The upper link of a robot arm joins elbow to wrist, 190 mm apart, and encloses a belt. Heights are from the elbow bearing's top; x runs to the wrist.

- Elbow: bearing bore 55, eight M5 on 65 mm. A fixed 24 mm post passes through. A fixed band, diameter 138, reaches height 5.
- Wrist seat: face at 52, spigot 114, six M5 at radius 63, ±19°, ±57° and ±95°.
- Belt: heights 23 to 38. Pulley flanges: 56 at the elbow, 108 at the wrist.
- Belt slide: stands at 15 and reaches y = -62. Two M4 from below at x = 75 and 115, y = -42.8, adjustable 5 inward and 3 outward. Its M5 jack leaves sideways at x = 95, height 24; the jack's plate has M4 at x = 77.5 and 140.5, height 38.
- Setting block: radius 72, 227°, M5 at ±10, height 20.
- The wrist pulley's screws are reached from below.
- Wrist cover: closes that opening; 5 mm thick, top at 15. Four M3 from below at radius 63, ±35° and ±100°.
- Moment: 55 N m at the wrist, estimated.
- 120 a year; low mass.

A closed box could not take the pulleys, so the link is a pocket, open at the top for a lid. I mill it from 6061 plate, which keeps the moving mass low, and anodise it black.

At both ends the walls are 12 mm thick. The wrist seat's M5 threads run down their middle, with 3.5 mm of metal on either side. Beside the belt they thin to about 8.5 mm, to make room for the slide.

Under the 9 mm floor a boss of 6 mm stands on the bearing and lifts the link 1 mm clear of the band. The heads of the bearing's screws are sunk in the floor. Slots in the floor let the belt be set with the lid on.

The floor stops 28 mm before the wrist's axis, which opens the way to the pulley's screws. Only the two walls, 37 mm high, carry the load there. At the seat's threads they see 55,000 N mm / 3,700 mm³ = 15 MPa.

CAD program (CadQuery, mm):

```python
"""Upper link.

z = 0 is the underside of its floor, 6 mm above the elbow bearing's top. The constants that end in _Z count from the ground under the robot.
"""

import math
import cadquery as cq


def polar(radius, angle, centre=(0, 0)):
    return (centre[0] + radius * math.cos(math.radians(angle)), centre[1] + radius * math.sin(math.radians(angle)))


def ring(diameter, count, start=0, centre=(0, 0)):
    return [polar(diameter / 2, start + 360 * k / count, centre) for k in range(count)]


def grid(firsts, seconds):
    return [(a, b) for a in firsts for b in seconds]


def both(half, middle=0):
    return (middle - half, middle + half)


PITCH = {3: 0.5, 4: 0.7, 5: 0.8, 6: 1, 8: 1.25, 12: 1.75}
CLEARANCE = {3: 3.4, 4: 4.5, 5: 5.5, 6: 6.6, 8: 9}
COUNTERBORE = {3: 6.5, 4: 8, 5: 9.5, 6: 11}
WASHER = {3: (3.2, 7, 0.5), 4: (4.3, 9, 0.8), 5: (5.3, 10, 1), 6: (6.4, 12, 1.6), 8: (8.4, 16, 1.6)}
FIT = 0.04
ARM_BEARING = dict(bore=55, outside=120, width=15, track=85, roller=6, inner=ring(65, 8), outer=ring(105, 8, 22.5), tap=5)
INDEX_HOLES = both(10)
LINK = 190
LOWER_Z = 349
LOWER_H = 48
LOWER_TOP = LOWER_Z + LOWER_H
POST_D = 24
SEAT_FLOOR = 8
ELBOW_Z = LOWER_TOP + SEAT_FLOOR
ELBOW_BORE = POST_D + 4
UPPER_Z, UPPER_H, UPPER_FLOOR, UPPER_SUNK, UPPER_RS = 426, 46, 9, 6.5, (72, 69)
UPPER_BOSS = UPPER_Z - ELBOW_Z - ARM_BEARING["width"]
UPPER_ROOM_RS, UPPER_BAY, UPPER_STEP_AT = (60, 57), (110, 124), 162
UPPER_LID_SCREWS = [*(polar(66, a) for a in (90, 140, 190, 270)), *grid([60], both(66.5)), *grid([124], both(66))]
WRIST_SEAT_SCREWS = [polar(63, a) for a in (-95, -57, -19, 19, 57, 95)]
WRIST_COVER_SCREWS = [polar(63, a) for a in (-100, -35, 35, 100)]
IDLER_U = 95
IDLER_V = 34.8
SLIDE_SCREWS = grid(both(20), [8])
SLIDE_TRAVEL, SLIDE_WEB = 10, 4  # its screws come up through slots in the link's floor, so the belt is set with the lid on
JACK_UP = 9
JACK_PLATE, JACK_PLATE_U, JACK_PLATE_SCREWS = (78, 47, 2), 109, grid(both(31.5), [7])
JACK_PLATE_Z = UPPER_Z + 1.5 + JACK_PLATE[1] / 2
ELBOW_INDEX_Z = 406
ELBOW_INDEX_WAY = 227
ELBOW_INDEX_SCREW_UP = 34


def top(z, centre=(0, 0)):
    return cq.Plane(origin=(*centre, z), xDir=(1, 0, 0), normal=(0, 0, 1))


def under(z, centre=(0, 0)):
    """Faces down, so its y runs along -Y."""
    return cq.Plane(origin=(*centre, z), xDir=(1, 0, 0), normal=(0, 0, -1))


def front(y):
    return cq.Plane(origin=(0, y, 0), xDir=(1, 0, 0), normal=(0, -1, 0))


def around(radius, angle):
    """Upright, facing out at an angle about the elbow."""
    return cq.Plane(origin=(*polar(radius, angle), 0), xDir=(*polar(1, angle + 90), 0), normal=(*polar(1, angle), 0))


def flank(radii, side, u, z):
    """A place on a link's straight side, u along it."""
    lean = math.asin((radii[0] - radii[1]) / LINK)
    v = radii[0] / math.cos(lean) - u * math.tan(lean)
    return cq.Plane(
        origin=(u, side * v, z),
        xDir=(math.cos(lean), -side * math.sin(lean), 0),
        normal=(math.sin(lean), side * math.cos(lean), 0),
    )


def drill(body, plane, points, d, depth):
    return body.cut(cq.Workplane(plane).pushPoints(points).circle(d / 2).extrude(-depth))


def tap(body, plane, points, m, depth, blind=True):
    body = drill(body, plane, points, m, depth)
    if blind:
        body = drill(body, plane, points, round(m - PITCH[m], 1), depth + 3 * PITCH[m])
    return body


def clear(body, plane, points, m, depth, sunk=0):
    """Clearance holes, counterbored so deep if sunk."""
    body = drill(body, plane, points, CLEARANCE[m], depth)
    if sunk:
        body = drill(body, plane, points, COUNTERBORE[m], sunk)
    return body


def link_outline(radii, z=0):
    """Two circles, a link's length apart, and their common tangents."""
    angle = math.degrees(math.acos((radii[0] - radii[1]) / LINK))
    near, far = [polar(radii[0], s * angle) for s in (1, -1)], [polar(radii[1], s * angle, (LINK, 0)) for s in (1, -1)]
    return (
        cq.Workplane("XY", origin=(0, 0, z))
        .moveTo(*near[0])
        .threePointArc((-radii[0], 0), near[1])
        .lineTo(*far[1])
        .threePointArc((LINK + radii[1], 0), far[0])
        .close()
    )


def slide_slots(side):
    return [(IDLER_U + u, side * (IDLER_V + v)) for u, v in SLIDE_SCREWS]


def cut_slide_slots(body, side, floor):  # recessed for the screws' heads; the slide covers them
    for width, height in ((CLEARANCE[4], floor), (WASHER[4][1] + 0.5, floor - SLIDE_WEB)):
        body = body.cut(
            cq.Workplane("XY").pushPoints(slide_slots(side)).slot2D(SLIDE_TRAVEL + width, width, 90).extrude(height)
        )
    return body


wrist = (LINK, 0)
bay = (
    cq.Workplane("XY", origin=(LINK / 2, 0, UPPER_FLOOR))
    .box(*UPPER_BAY, UPPER_H, centered=(True, True, False))
    .edges("|Z")
    .fillet(10)
)
step = cq.Workplane("XY", origin=(UPPER_STEP_AT, 0, 0)).box(
    2 * LINK - UPPER_STEP_AT, 2 * LINK, UPPER_FLOOR, centered=(False, True, False)
)

link = (
    link_outline(UPPER_RS)
    .extrude(UPPER_H)
    .cut(link_outline(UPPER_ROOM_RS, UPPER_FLOOR).extrude(UPPER_H))
    .cut(bay)
    .cut(step)
    .union(cq.Workplane("XY").circle(39).extrude(-UPPER_BOSS))
    .union(cq.Workplane("XY").circle((ARM_BEARING["bore"] - FIT) / 2).extrude(-(UPPER_BOSS + 3)))
)
link = drill(link, top(UPPER_FLOOR), [(0, 0)], ELBOW_BORE, UPPER_H)
link = clear(link, top(UPPER_FLOOR), ARM_BEARING["inner"], 5, UPPER_FLOOR + UPPER_BOSS, sunk=UPPER_SUNK)
link = cut_slide_slots(link, -1, UPPER_FLOOR)
link = clear(link, front(-UPPER_RS[0]), [(IDLER_U, UPPER_FLOOR + JACK_UP)], 5, 11)
link = tap(link, flank(UPPER_RS, -1, JACK_PLATE_U, JACK_PLATE_Z - UPPER_Z), JACK_PLATE_SCREWS, 4, 14, blind=False)
link = tap(
    link,
    around(UPPER_RS[0], ELBOW_INDEX_WAY),
    grid(INDEX_HOLES, [ELBOW_INDEX_Z + ELBOW_INDEX_SCREW_UP - UPPER_Z]),
    5,
    15,
    blind=False,
)
link = tap(link, top(UPPER_H), UPPER_LID_SCREWS, 3, 7)
link = tap(link, top(UPPER_H, wrist), WRIST_SEAT_SCREWS, 5, 12)
link = tap(link, under(UPPER_FLOOR, wrist), [(x, -y) for x, y in WRIST_COVER_SCREWS], 3, 7)

result = link
```
